Two of these jaws, one turned over, grip the work in small pliers whose faces stay parallel.

Datum: the front pin's axis; distances run rearward, parallel to the midline where the jaws meet.

- Front pin: 3.94 mm, in a fork 6.43 mm wide inside. Closed, it stands 5.88 mm from the midline.
- Rear pin: 3.44 mm. It moves from 25.1 mm (open) to 31.8 mm (closed) behind the datum, on a line rising 3.25° away from the midline. It is already fixed when the jaw goes in, and must stop the opening at 25.1 mm.
- Two rivet tails, 6.2 mm across and 5.03 mm apart, sit on the midline 16.3 mm behind the datum when closed.
- Flat face at least 30 mm long; tip at most 2.5 mm wide and 2 mm high.
- Tip load 370 to 455 N in normal use, which is expected to tilt the jaw open by about 0.4°; up to 909 N at proof.
- Steel work must not dent it. 40,000 a year.

A hard face on a tough body points to case-hardening steel, 16MnCr5. The jaw is blanked from 6.5 mm bar, milled, hardened, then ground to 6.35 mm for 0.04 mm of play a side.

The pin hole is 4.0 mm and the slot 3.5 mm wide, both cut in one holding so that their angle stays true. The slot is open at the rear, to slide over the fixed pin, and its round front end makes the opening stop. It lies at 2.85° to the face, not 3.25°, so the jaw toes in by the 0.4° that the normal load takes out.

A 3.6 mm deep relief clears the rivet tails. Behind it the tail stands 0.5 mm back from the face, so that the two tails never meet. The flat face is 36.8 mm long.

The nose tapers to 1.9 × 1.6 mm. With the proof load at its very end, stress 3 mm back is about 1,050 MPa, so the tips need a proof test.

CAD program (CadQuery, mm):

```python
"""Jaw."""

from math import asin, cos, degrees, radians, sin
import cadquery as cq

arm = 17.3
screw_angle, guide_angle = 3.5, 10  # off the straight back of a handle
full_opening = 10.6  # at the tips
toe_in = 0.4  # degrees a jaw: the tips meet first, and the faces lie parallel once the grip takes up the play
jaw_bar, jaw_thick, jaw_high, face_to_screw = 6.5, 6.35, 11.5, 5.7
nose_long, tip_wide, tip_high = 26.3, 1.9, 1.6
taper_end, nose_end = -6.5, 3.2  # where the sides and the back stop tapering
nose_round, tip_round = 2.2, 0.5
tail_long, tail_bevel, blank_round = 35.5, 4.8, 1.5
jaw_hole, slot_wide = 4, 3.5  # the handles are reamed to the same sizes
relief_wide, relief_floor, relief_deep = 10, 4.5, 3.6  # clears the tails of the centre rivets
tail_back = 0.5  # the tails stand back from the face, so that they never meet
hole_play = 0.06  # comes off the pins


def polar(r, angle):
    return (r * cos(radians(angle)), r * sin(radians(angle)))


tip_to_screw = face_to_screw + nose_long * sin(radians(toe_in))
spread_shut = degrees(asin(tip_to_screw / arm)) - screw_angle
spread_open = degrees(asin((tip_to_screw + full_opening / 2) / arm)) - screw_angle
guide_line = (guide_angle - screw_angle) / 2  # from screw to guide rivet, off the midline
slot_angle = guide_line - toe_in
slot_start = 2 * arm * cos(radians(spread_open + screw_angle + guide_line)) + hole_play / 2  # the opening stop
relief_at = arm * cos(radians(spread_shut + screw_angle))
jaw_face, jaw_back = -face_to_screw, jaw_high - face_to_screw
nose_slope = (jaw_high - tip_high) / (nose_long + nose_end)
nose_rows = [(x, wide, jaw_back + nose_slope * (x - nose_end), r) for x, wide, r in
             [(-nose_long, tip_wide, tip_round), (taper_end, jaw_bar, nose_round), (tail_long, jaw_bar, nose_round)]]
jaw_corners = [(relief_at - relief_wide / 2, jaw_face), (relief_at - relief_floor / 2, jaw_face + relief_deep),
               (relief_at + relief_floor / 2, jaw_face + relief_deep), (relief_at + relief_wide / 2, jaw_face + tail_back),
               (tail_long - tail_bevel, jaw_face + tail_back), (tail_long, jaw_face + tail_back + tail_bevel), (tail_long, jaw_back)]

sections = []
for x, wide, top, r in nose_rows:
    section = (
        cq.Workplane("YZ", origin=(x, 0, 0))
        .moveTo(jaw_face, -wide / 2)
        .lineTo(top - r, -wide / 2)
        .tangentArcPoint((r, r))
        .lineTo(top, wide / 2 - r)
        .tangentArcPoint((-r, r))
        .lineTo(jaw_face, wide / 2)
        .close()
    )
    sections.append(section.val())
blank = cq.Workplane(obj=cq.Solid.makeLoft(sections, True))

side = (
    cq.Sketch()
    .polygon([(-nose_long, jaw_face), *jaw_corners, (-nose_long, jaw_back), (-nose_long, jaw_face)])
    .vertices("not <X")
    .fillet(blank_round)
    .reset()
    .circle(jaw_hole / 2, mode="s")
    .push([polar(tail_long, slot_angle)])
    .slot(2 * (tail_long - slot_start), slot_wide, angle=slot_angle, mode="s")
    .reset()
)
jaw = blank.intersect(cq.Workplane("XY").placeSketch(side).extrude(jaw_thick / 2, both=True))

result = jaw
```
